A satellite receiver with a built-in compass, 50 mm across, 14 mm high and 32 g, must sit level under the dome of a drone, and this part carries it above the flight controller. From the hub's centre, the receiver is centred at (0, -84) and stuck down on foam tape; three M3 posts, 5.5 mm across flats, end at one height at (58, -66), (-58, -66) and (0, -125), and a battery that lifts out vertically has its side at y = -45. Nothing magnetic or conductive should lie directly under the receiver, a 3 g landing loads it with about 1 N, and 100 are needed a year.

With 1 N to carry, stiffness and strength are easy. The compass and antenna decide the material: phenolic laminate is neither magnetic nor conductive. It is routed from 1.5 mm sheet, which needs no tool of its own.

A 52 mm disc supports the whole receiver with 1 mm to spare all round. Its edge stays 13 mm from the battery's side. Three arms, 11 mm wide, run from the disc to the posts and end in 3.4 mm holes, with 3.8 mm of laminate round each. Fillets of 5 mm where arms meet disc suit the router's cutter and avoid sharp notches in a brittle sheet.

The open spaces between the arms leave room for the receiver's cable. Three screws free the shelf when the controller has to come out.

The part in build123d (millimetres):

```python
"""Antenna shelf."""

import math
from build123d import *

TRAY_T = 1.5
SHELF_POSTS = ((-58, -66), (58, -66), (0, -125))
GNSS_Y = -84
GNSS_D = 50
M3_HOLE = 3.4


def shelf_outline():
    with BuildSketch() as outline:
        with Locations((0, GNSS_Y)):
            Circle(GNSS_D / 2 + 1)
        for post in SHELF_POSTS:
            SlotCenterPoint((post[0] / 2, (post[1] + GNSS_Y) / 2), post, 11)
        fillet(outline.vertices().filter_by(lambda v: abs(math.hypot(v.X, v.Y - GNSS_Y) - GNSS_D / 2 - 1) < 0.01 and abs(v.Y - GNSS_Y) > 0.01), 5)
    return outline.sketch


SHELF_HOLES = {M3_HOLE: SHELF_POSTS}
outline = shelf_outline()
holes = SHELF_HOLES
thickness = TRAY_T

with BuildPart() as piece:
    extrude(outline, thickness)
    for d, places in holes.items():
        with Locations(*places):
            Hole(d / 2)

result = piece.part
```
